- Job: one of two upright plates in the link between an excavator's stick and a scrap grapple. They carry a cross tube under the link's deck.
- Datum: the tube's axis. The tube is 120 mm outside and passes square through the plate.
- Above: the deck's underside, 90 mm over the axis.
- At both ends: the link's cheeks, with inner faces 192 mm either side of the axis. They start level with the axis and go up.
- Below: two fixed 36 mm stop bars, parallel to the tube, centred 125 mm to each side and 72 mm under the axis. The link must swing at least 15 degrees each way about the tube, and this plate then lands on a bar.
- Load: 45 kN down on the tube for each plate, jerks included.
- Outdoors, wet and dirty.
- 240 a year.

The plate has to hang a tube from a deck and two cheeks, and still leave room for the swing.

It is laser-cut from 20 mm S355 and welded to tube, deck and cheeks. The hole is 120.35 mm, so the bright tube slides in with little gap. It is open at the bottom but wraps the tube down to 42 mm below its axis. That gives the weld about 270 degrees of the circumference.

From there the lower edge rises at 21 degrees to 12 mm above the axis at the cheeks. With this slope it meets the stop bars after 19 degrees of swing, and lands along a straight edge, not on a corner.

At each cheek the plate is still 78 mm high. Half of the 45 kN over 78 × 20 mm is 14 MPa of shear. Over the tube 30 mm of plate remain, and there the welded tube and deck share the bending.

The part in build123d (millimetres):

```python
"""Link web."""

from functools import cache
from build123d import *

WELD_FIT = 0.35                     # play of a bright bar or tube, h11, in the hole that it is welded into
CHEEK_T = 30
CHEEK_OUT = 222
CHEEK_IN = CHEEK_OUT - CHEEK_T
DECK_T = 15
DECK_TOP = 105
LINK_WEB_T = 20
LINK_WEB_EDGE = 12
LINK_WEB_HUG = 42
LINK_TUBE_D = 120


def outline(*corners):
    """A flat outline through (point, corner radius) pairs or plain points."""
    corners = [(Vector(c[0]), c[1]) if isinstance(c, tuple) and not isinstance(c[0], (int, float)) else (Vector(c), 0) for c in corners]
    with BuildSketch() as flat:
        with BuildLine():
            Polyline(*[point for point, _ in corners], close=True)
        make_face()
        for point, radius in corners:
            if radius:
                fillet(flat.vertices().sort_by_distance(point)[0], radius)
    return flat.sketch


@cache
def make_link_web():
    top, toe = DECK_TOP - DECK_T, LINK_TUBE_D / 2 - LINK_WEB_HUG / 7
    with BuildPart() as piece:
        with BuildSketch():
            add(outline((-CHEEK_IN, top), (-CHEEK_IN, LINK_WEB_EDGE), (-toe, -LINK_WEB_HUG), (toe, -LINK_WEB_HUG), (CHEEK_IN, LINK_WEB_EDGE), (CHEEK_IN, top)))
            Circle((LINK_TUBE_D + WELD_FIT) / 2, mode=Mode.SUBTRACT)
        extrude(amount=LINK_WEB_T, dir=(0, 0, 1))
    return piece.part


result = make_link_web()
```
